- The face of a desktop computer. Datum: x from the centreline, y back from the front plane, z from the desk.
- Cover: front edge y = 34.3, outside 355 wide and z = 76, inside 353.4 and z = 75.2. It may press down with 60 N.
- Chassis M3 nuts: floor underside z = 6, at x = -120, -55, 120, y = 42; walls x = ±174, at y = 42, z = 67.5, under the cover.
- Cartridge bezel from behind: 231.6 x 31.1, centre x = -55, z = 50.75. Its keeper plate bears at y = 7.9, screwed at x = -128, -55, 45, z = 69.3.
- Drive bezel: 101.4 x 32.8, centre x = 120, z = 50.5, face y = 3.
- Joystick shells end at y = 8: x = 59, 110, z = 17.9. Keyboard plug, 16 diameter: x = 154, z = 19.6.
- Reset button 14 x 5.6, face y = 3.5, x = -6, z = 17, travel 1.5; no accidental presses.
- Flame class V-0; 30,000 a year.

So many openings and fixings in one visible piece call for a moulding: V-0 ABS, 2.5 mm walls, 1 degree of draft outside. The lower face steps back to y = 7, so that plugs reach the joystick shells at y = 8. The reset button then lies behind the main face, and a 3.5 mm guard surrounds it, level with the button's face. Above a 2 mm guard the button would stand 1.5 mm proud, and 1.5 mm is its whole travel, so anything flat that is pushed against it would reset the computer. Accidental presses by narrower things are still to be tested.

A lip 1.5 mm thick and 3 mm long slips under the cover. If 60 N lands on 100 mm of its tip, at a 3 mm lever, the stress is 60 x 3 / (100 x 1.5² / 6) = 4.8 MPa, which ABS carries easily.

Three 2 mm tabs run under the chassis floor. Two more lie beside its walls, where the cover leaves only 2.7 mm, so their screws are countersunk. Three 5.6 mm posts take the keeper's screws.

CAD program (FreeCAD, mm):

```python
"""Front panel."""

import math

import FreeCAD as App
import Part
from FreeCAD import Vector

WIDTH = 355
HEIGHT = 76
COVER_T = 0.8
SEAT_H = 2.7
FOOT_H = 6
SIDES = (-1, 1)
PANEL_D, PANEL_WALL, PANEL_BOTTOM, LIP = 34, 2.5, 3.5, 3
STEP_Y, STEP_Z = 7, 31
WINDOW_Z, WINDOW_H = 50.75, 31.5
BAND_X, BAND_W = -55, 232
DRIVE_X, DRIVE_W = 120, 101.6
BUTTON_W = 14
BUTTON_H = 5.6
RESET_X = -6
RESET_Z = 17
RESET_GUARD = 3.5
JOYSTICK_XS = (59, 110)
JOYSTICK_UP = 6.3
KEYPLUG_X = 154
DIN_UP = 8
TAB_Y, TAB_Z, TAB_T, TAB_XS, TAB_FACE = 42, 67.5, 2, (-120, -55, 120), 176.4
BEZEL_BACK = 4.5
DOOR_T = 2
PIVOT_D = 2.5
PIVOT_Y = BEZEL_BACK + DOOR_T
KEEPER_Y = PIVOT_Y + PIVOT_D / 2 + 0.15
KEEPER_SCREWS = [(x, 69.3) for x in (-128, -55, 45)]
FRAME_X = WIDTH / 2 - COVER_T - SEAT_H
PCB = 1.6
LOW_POST = 4
MAIN_Z = FOOT_H + LOW_POST
MAIN_TOP = MAIN_Z + PCB
FORWARD = Vector(0, -1, 0)


def front(y, x=0, z=0):
    """The plane at depth y, with x to the right and z upward; it faces the viewer."""
    return App.Placement(Vector(x, y, z), App.Rotation(Vector(1, 0, 0), 90))


def spread(length, taper):
    """How far a face with this taper moves sideways over a length."""
    return length * math.tan(math.radians(taper))


def rounded(w, h, r):
    """A rectangle with rounded corners."""
    x, y = w / 2 - r, h / 2 - r
    return [Vector(x, -y, 0), Vector(x, y, 0), Vector(-x, y, 0), Vector(-x, -y, 0)], r


def prism(plane, outline, height, taper=0):
    """A prism on a plane; the outline is its corner centres, anticlockwise, and their radius."""
    centres, r = outline
    end = r - spread(height, taper)
    up = Vector(0, 0, 1)
    faces = []
    for i, centre in enumerate(centres):
        before, after = centres[i - 1], centres[(i + 1) % len(centres)]
        normal = (centre - before).cross(up).normalize()
        turn = math.degrees(normal.getAngle((after - centre).cross(up)))
        slant = Part.makeLine(centre + normal * r, centre + normal * end + up * height)
        faces.append(slant.extrude(before - centre))
        faces.append(slant.revolve(centre, up, turn))
    caps = []
    for z in (0, height):
        edges = [
            e for f in faces for e in f.Edges if all(abs(v.Z - z) < 1e-6 for v in e.Vertexes)
        ]
        caps.append(Part.Face(Part.Wire(Part.sortEdges(edges)[0])))
    shell = Part.makeShell(faces + caps)
    shell.sewShape()
    solid = Part.makeSolid(shell)
    solid.Placement = plane
    return solid


def tapered_box(x, z, w, h, y, length, taper):
    """A box centred on x and z that starts at depth y and narrows toward the back."""
    d = spread(length, taper)
    x1, x2, z1, z2 = x - w / 2, x + w / 2, z - h / 2, z + h / 2
    return Part.makeWedge(x1, y, z1, z1 + d, x1 + d, x2, y + length, z2, z2 - d, x2 - d)


def panel_body(inset):
    """The stepped outside of the front panel, or with an inset the room inside."""
    outline = rounded(WIDTH - 2 * inset, HEIGHT - PANEL_BOTTOM - 2 * inset, 1.2 if inset else 2.2)
    y, z, low = STEP_Y + inset, STEP_Z + inset, PANEL_BOTTOM + 0.4 * inset
    profile = [(-1, -1), (y + 4 + low + 1, -1), (y, low + 4), (y, z - 0.2), (-1, z), (-1, -1)]
    step = Part.Face(Part.makePolygon([Vector(-WIDTH, a, b) for a, b in profile]))
    step = step.extrude(Vector(2 * WIDTH, 0, 0))
    body = prism(front(PANEL_D, z=(HEIGHT + PANEL_BOTTOM) / 2), outline, PANEL_D - inset, taper=1)
    body = body.cut(step)
    if not inset:
        face = min(body.Faces, key=lambda f: f.CenterOfMass.y)
        body = body.makeFillet(1, face.Edges)
    return body


def d_shape(w, h):
    """The outline of a D connector, wide side up."""
    r = h / 4
    slope = math.radians(80)
    y = h / 2 - r
    top = w / 2 - r / math.tan(slope) - r / math.sin(slope)
    low = top - 2 * y / math.tan(slope)
    return [Vector(low, -y, 0), Vector(top, y, 0), Vector(-top, y, 0), Vector(-low, -y, 0)], r


back, middle = TAB_Y + 5, (HEIGHT + PANEL_BOTTOM) / 2
panel = panel_body(0).cut(panel_body(PANEL_WALL))

# the cover rests on this lip
lip = prism(
    front(PANEL_D + LIP, z=middle),
    rounded(WIDTH - 2, HEIGHT - PANEL_BOTTOM - 2, 1.5),
    LIP,
)
lip_room = prism(
    front(PANEL_D + LIP, z=middle),
    rounded(WIDTH - 2 * PANEL_WALL, HEIGHT - PANEL_BOTTOM - 2 * PANEL_WALL, 1.2),
    LIP,
)
panel = panel.fuse(lip.cut(lip_room))

# tabs under the floor
floor_tabs = [
    tapered_box(x, FOOT_H - TAB_T / 2, 12, TAB_T, PANEL_D, back - PANEL_D, 0.55) for x in TAB_XS
]
# tabs beside the walls
wall_tabs = [
    tapered_box(s * (FRAME_X + 1.25), TAB_Z, 3.1, 13, PANEL_WALL, back - PANEL_WALL, 0.55)
    for s in SIDES
]
panel = panel.fuse(floor_tabs).fuse(wall_tabs)

# keeper posts, each with a rib up to the roof
post_l = KEEPER_Y - PANEL_WALL
grow = spread(post_l, 0.5)
for x, z in KEEPER_SCREWS:
    post = Part.makeCone(2.8, 2.8 + grow, post_l, Vector(x, KEEPER_Y, z), FORWARD)
    rib = tapered_box(
        x, z + 4.5 / 2, 2 + 2 * grow, 4.5 + 2 * grow, PANEL_WALL, post_l, 0.5
    )
    panel = panel.fuse(post.fuse(rib))
keeper_holes = [
    Part.makeCylinder(1.7 / 2, KEEPER_Y - 1.8, Vector(x, KEEPER_Y, z), FORWARD)
    for x, z in KEEPER_SCREWS
]
panel = panel.cut(keeper_holes)

# guard round the reset button, level with its face
guard = prism(
    front(STEP_Y, RESET_X, RESET_Z),
    rounded(BUTTON_W + 4.5, BUTTON_H + 4.5, 1),
    RESET_GUARD,
    taper=3,
)
panel = panel.fuse(guard)

# windows
for x, w in ((BAND_X, BAND_W), (DRIVE_X, DRIVE_W - 0.6)):
    window = prism(front(PANEL_WALL, x, WINDOW_Z), rounded(w, WINDOW_H, 0.8), PANEL_WALL)
    panel = panel.cut(window)

# openings in the step for the reset button, the key plug and the joysticks
reset = prism(
    front(STEP_Y + PANEL_WALL, RESET_X, RESET_Z),
    rounded(BUTTON_W + 1, BUTTON_H + 1, 0.8),
    PANEL_WALL + RESET_GUARD,
    taper=-1,
)
keyplug = Part.makeCone(
    8.8,
    8.8 + spread(PANEL_WALL + 2, 1),
    PANEL_WALL + 2,
    Vector(KEYPLUG_X, STEP_Y + PANEL_WALL, MAIN_TOP + DIN_UP),
    FORWARD,
)
panel = panel.cut(reset).cut(keyplug)
for x in JOYSTICK_XS:
    joystick = prism(
        front(STEP_Y + PANEL_WALL, x, MAIN_TOP + JOYSTICK_UP),
        d_shape(24, 13),
        PANEL_WALL + 2,
        taper=-1,
    )
    panel = panel.cut(joystick)

# screw holes in the tabs, countersunk at the sides
floor_holes = [
    Part.makeCylinder(3.4 / 2, TAB_T, Vector(x, TAB_Y, FOOT_H - TAB_T)) for x in TAB_XS
]
profile = [
    (-PANEL_WALL, 0),
    (-PANEL_WALL, 1.7),
    (-1.7, 1.7),
    (0, 3.4),
    (PANEL_WALL, 3.4),
    (PANEL_WALL, 0),
    (-PANEL_WALL, 0),
]
countersink = Part.Face(
    Part.makePolygon([Vector(TAB_FACE + x, TAB_Y + r, TAB_Z) for x, r in profile])
).revolve(Vector(TAB_FACE, TAB_Y, TAB_Z), Vector(1, 0, 0), 360)
panel = panel.cut(floor_holes).cut(countersink)
panel = panel.cut(countersink.mirror(Vector(0, 0, 0), Vector(1, 0, 0)))

result = panel.removeSplitter()
Part.show(result)
```
